Two glowing eyes show the state of a desk robot; this part brings LED light from inside the head to the surface of its black visor. The visor is polycarbonate, 1.6 mm thick, and follows a spheroid 91 mm across and 77 mm high. From the head's centre its eye windows lie at x ±14.3, z 2.6, each an arch of 21 touching dots, 1.05 by 1.35 mm, in a field of 10.5 by 6.75 mm. Behind each eye a foam ring needs a flat land 3 mm wide round a clear field of 11 by 7 mm, square to the visor at that eye and within 5 mm of its back. Either eye may be lit alone without the other showing, and unlit eyes must look black. Yearly need: 20,000, one for both eyes.

The dots are too small to fit separate lenses, so the guide is moulded straight into the visor as a second shot. Polycarbonate on polycarbonate bonds, and pins of it fill the windows flush with the outer skin.

Behind each eye a pad spreads the light over all 21 dots. The clear field plus the foam's land makes it 17 by 13 mm. Its front follows the visor and its back is flat and square to the visor there; it is 2.3 mm thick in the middle.

A bridge 4 mm high and 1.5 mm thick joins the pads, so one sprue at its middle feeds both. It could also carry light across. The grade is therefore smoked as well as diffusing: the long way through the bridge swallows most of the light, while the short way through a pad lets enough out. The same smoke keeps an unlit eye dark.

CAD program (FreeCAD, mm):

```python
"""Eye light guide. Second shot on the visor: its pins fill the dots, and a pad behind each eye spreads the light.
The grade is smoked and diffusing, so an unlit eye is dark, and the bridge swallows what would reach the other eye."""

import math
import FreeCAD as App
import Part
from FreeCAD import Vector

HEAD_R, HEAD_HALF = 45.5, 38.5
VISOR_T = 1.6
EYE_X, EYE_Z = 14.3, 2.6
DOT, DOT_CORNER = (1.05, 1.35), 0.25  # the dots of an eye touch, as hair-thin webs would not fill
EYE = ["   oooo   ",  # from the nose outward
       " ooo  ooo ",
       "oo      oo",
       "oo      oo",
       "o       oo"]
PAD_W, PAD_H, PAD_R, PAD_T = 17, 13, 3.5, 2.3  # diffusing pad behind each eye


def polar(radius, angle):
    return radius * math.cos(math.radians(angle)), radius * math.sin(math.radians(angle))


def on_head(z, angle, depth=0):
    """The plane that touches the head z above its centre, facing that bearing; x is level, z points out."""
    out, r = Vector(*polar(1, angle), 0), HEAD_R * math.sqrt(1 - (z / HEAD_HALF) ** 2)
    normal = out * (r / HEAD_R**2) + Vector(0, 0, z / HEAD_HALF**2)
    normal.normalize()
    level = Vector(0, 0, 1).cross(out)
    rotation = App.Rotation(level, normal.cross(level), normal, "ZXY")
    return App.Placement(out * r + Vector(0, 0, z) - normal * depth, rotation)


def eye_plane(side):
    """The back of one eye's pad, straight behind its dots."""
    plane = on_head(EYE_Z, side * math.degrees(math.asin(EYE_X / HEAD_R)) - 90, VISOR_T + PAD_T)
    normal = plane.Rotation.multVec(Vector(0, 0, 1))
    origin = Vector(side * EYE_X, 0, EYE_Z)
    origin.y = normal.dot(plane.Base - origin) / normal.y
    return App.Placement(origin, plane.Rotation)


def head_skin(inset=0):
    """The head's spheroid, inset from its skin."""
    r, half = HEAD_R - inset, HEAD_HALF - inset
    ellipse = Part.Ellipse(Vector(0, r, 0), Vector(0, 0, half), Vector(0, 0, 0))
    arc = Part.ArcOfEllipse(ellipse, -math.pi / 2, math.pi / 2).toShape()
    axis = Part.makeLine(Vector(0, 0, half), Vector(0, 0, -half))
    return Part.Face(Part.Wire([arc, axis])).revolve(Vector(0, 0, 0), Vector(0, 0, 1), 360)


def rounded_rectangle(width, height, radius):
    x, y = width / 2 - radius, height / 2 - radius
    arcs = [Part.makeCircle(radius, Vector(cx, cy, 0), Vector(0, 0, 1), start, start + 90)
            for cx, cy, start in ((x, y, 0), (-x, y, 90), (-x, -y, 180), (x, -y, 270))]
    lines = [Part.makeLine(a.Vertexes[-1].Point, b.Vertexes[0].Point) for a, b in zip(arcs, arcs[1:] + arcs[:1])]
    return Part.Face(Part.Wire([edge for pair in zip(arcs, lines) for edge in pair]))


def eye_dots():
    """Both eyes, each one beaded window."""
    w, h, c = DOT[0] / 2, DOT[1] / 2, DOT_CORNER
    corners = [(w - c, -h), (w, c - h), (w, h - c), (w - c, h), (c - w, h), (-w, h - c), (-w, c - h), (c - w, -h)]
    outline = Part.makePolygon([Vector(x, -HEAD_R - 1, z) for x, z in corners + corners[:1]])
    dot = Part.Face(outline).extrude(Vector(0, 1, 0))
    windows = []
    for side in (-1, 1):
        dots = [dot.translated(Vector(side * (EYE_X + (i - 4.5) * DOT[0]), 0, EYE_Z + (2 - j) * DOT[1]))
                for j, row in enumerate(EYE) for i, mark in enumerate(row) if mark == "o"]
        eye = dots[0].multiFuse(dots[1:]).removeSplitter()
        front = min(eye.Faces, key=lambda face: face.CenterOfMass.y)
        windows.append(Part.Face(front.OuterWire))  # the gaps between four dots are filled
    return windows


head, pin_back = head_skin(), head_skin(VISOR_T + 0.5)
pins = [window.extrude(Vector(0, 12, 0)).common(head).cut(pin_back) for window in eye_dots()]

guide = Part.makeBox(2 * EYE_X, 10, 4, Vector(-EYE_X, -HEAD_R, EYE_Z - 2))
guide = guide.cut(head_skin(VISOR_T + 1.5))
pads = []
for side in (-1, 1):
    pad = rounded_rectangle(PAD_W, PAD_H, PAD_R)
    pad.Placement = eye_plane(side)
    pads.append(pad)
guide = guide.multiFuse([pad.extrude(Vector(0, -2 * PAD_T, 0)) for pad in pads]).removeSplitter()
guide = guide.common(head_skin(VISOR_T))

back = max(pad.BoundBox.YMax for pad in pads)
length = HEAD_R - VISOR_T - 1 + back
sprue = Part.makeCone(1.4, 1.1, length, Vector(0, back + 0.2 - length, EYE_Z), Vector(0, 1, 0))  # stub of the sprue
guide = guide.multiFuse([sprue] + pins).removeSplitter()

result = guide
Part.show(result)
```
